Two drives make a robot's shoulder: one in the trunk swings the arm fore and aft, and the second, which spreads the arm, rides on it. This bracket joins them. From the point where both axes cross, the first drive's face lies 88 mm toward the trunk, with a 12 mm centring boss, a 5 mm dowel 21 mm to the front and six M4 threads on a 32 mm circle. The second drive seats 34 mm ahead, with a 62 mm pilot and six M3 screws on a 73 mm circle; its 80 mm drum reaches back 68.5 mm, and the arm it turns begins 8 mm ahead of the seat. Each drive peaks at 43 N m. Sixty a year are wanted, and one shape should serve left and right.

The two faces stand square to each other, so the bracket is an angle: an 8 mm plate on the trunk's drive and a 6 mm ring round the other. The ring cannot grow much, since the arm turns 8 mm ahead of the seat; 6 mm leaves a 2 mm gap, and the M3 heads are countersunk into it.

Between the ring and the plate, the web narrows to 56 mm. The first drive's torque twists it there: 3 × 43,000 / (56 × 6²) = 64 MPa. The second drive's torque bends it in its own plane, at only 14 MPa. Toward the corner the web is thickened to 14 mm, ending 15 mm short of the drum.

Milled from one block of 7075, it needs no joint at the corner. It is symmetric about the horizontal plane through both axes, so turning it over makes the other side's bracket.

The part in OpenSCAD (millimetres):

```openscad
// Shoulder bracket. Symmetric about z = 0, so one piece serves both sides.

$fn = 96;
eps = 0.01;

SHOULDER_X = 210;
LEAD = 0.5;
CLEARANCE_3 = 3.4;
CLEARANCE_4 = 4.5;
COUNTERSINK = 2.24;  // x the thread, ISO 10642

// Arm module
mount_circle = 73;
output_circle = 32;

// arm modules: pilot, output face, and the ring that a bracket gives them
ARM_PILOT = 62;
ARM_FACE = 8;
ARM_RING = 6;
ARM_RING_R = 43;
ARM_CENTRE = 12;
ARM_DOWEL = 5;
ARM_DOWEL_R = 21;
TRUNK_HALF = 110;
TRUNK_SIDE = 4;
PITCH_FACE_X = TRUNK_HALF + TRUNK_SIDE + ARM_FACE - SHOULDER_X;
ROLL_SEAT_Y = -34;
ARM_PLATE = 8;
ARM_PLATE_R = 28;

front = ROLL_SEAT_Y - ARM_RING;
rib = 8;  // behind the web, at the pitch plate
neck_x = -55;
neck_r = 20;

function arc(centre, r, from, to) =
    let (n = ceil(abs(to - from) / 360 * $fn))
    [for (k = [0:n]) let (a = from + (to - from) * k / n) centre + r * [cos(a), sin(a)]];

module bolt_circle(d, count, start = 0) {
    for (k = [0:count - 1])
        rotate(start + k * 360 / count) translate([d / 2, 0, 0]) children();
}

// A hole along -z, with a 90 degree mouth of that diameter.
module drill(d, depth, mouth = 0) {
    translate([0, 0, -depth - eps]) cylinder(d = d, h = depth + 2 * eps);
    if (mouth > 0) {
        lead = (mouth - d) / 2;
        translate([0, 0, -lead]) cylinder(r1 = d / 2, r2 = mouth / 2 + eps, h = lead + eps);
    }
}

// Opens at z = 0 and runs along +z.
module seat(d, depth) {
    mirror([0, 0, 1]) drill(d, depth, d + 2 * LEAD);
}

// Sketch in y and z; extrudes toward +x.
module at_pitch_face() {
    translate([PITCH_FACE_X, 0, 0]) rotate([90, 0, 90]) children();
}

// Sketch in x and z; extrudes toward -y.
module at_roll_seat() {
    translate([0, ROLL_SEAT_Y, 0]) rotate([90, 0, 0]) children();
}

module pitch_plate() {
    linear_extrude(ARM_PLATE) {
        circle(ARM_PLATE_R);
        translate([front, -ARM_PLATE_R]) square([-front, 2 * ARM_PLATE_R]);
    }
}

module web() {
    neck_y = ARM_PLATE_R + neck_r;
    // where the straight flank leaves the ring
    a = atan2(neck_y, neck_x) - acos((ARM_RING_R + neck_r) / norm([neck_x, neck_y]));
    linear_extrude(ARM_RING)
        polygon(concat(
            arc([0, 0], ARM_RING_R, -a, a),
            arc([neck_x, neck_y], neck_r, 180 + a, 270),
            [[PITCH_FACE_X, ARM_PLATE_R], [PITCH_FACE_X, -ARM_PLATE_R]],
            arc([neck_x, -neck_y], neck_r, 90, 180 - a)
        ));
}

// The holes by which a link sits on a module's output: a centring spigot and a dowel on an arm.
module cut_output() {
    translate([0, 0, ARM_PLATE])
        bolt_circle(output_circle, 6, 30) drill(CLEARANCE_4, ARM_PLATE);
    seat(ARM_CENTRE, ARM_PLATE);
    translate([-ARM_DOWEL_R, 0, 0]) seat(ARM_DOWEL, ARM_PLATE);
}

// The pilot bore and screw holes by which a bracket carries a module.
module cut_mount() {
    seat(ARM_PILOT, ARM_RING);
    translate([0, 0, ARM_RING])
        bolt_circle(mount_circle, 6, 30) drill(CLEARANCE_3, ARM_RING, COUNTERSINK * 3);
}

difference() {
    union() {
        at_pitch_face() pitch_plate();
        at_roll_seat() web();
        translate([PITCH_FACE_X, front, -ARM_PLATE_R])
            cube([neck_x - PITCH_FACE_X, ARM_RING + rib, 2 * ARM_PLATE_R]);
    }
    at_pitch_face() cut_output();
    at_roll_seat() cut_mount();
}
```
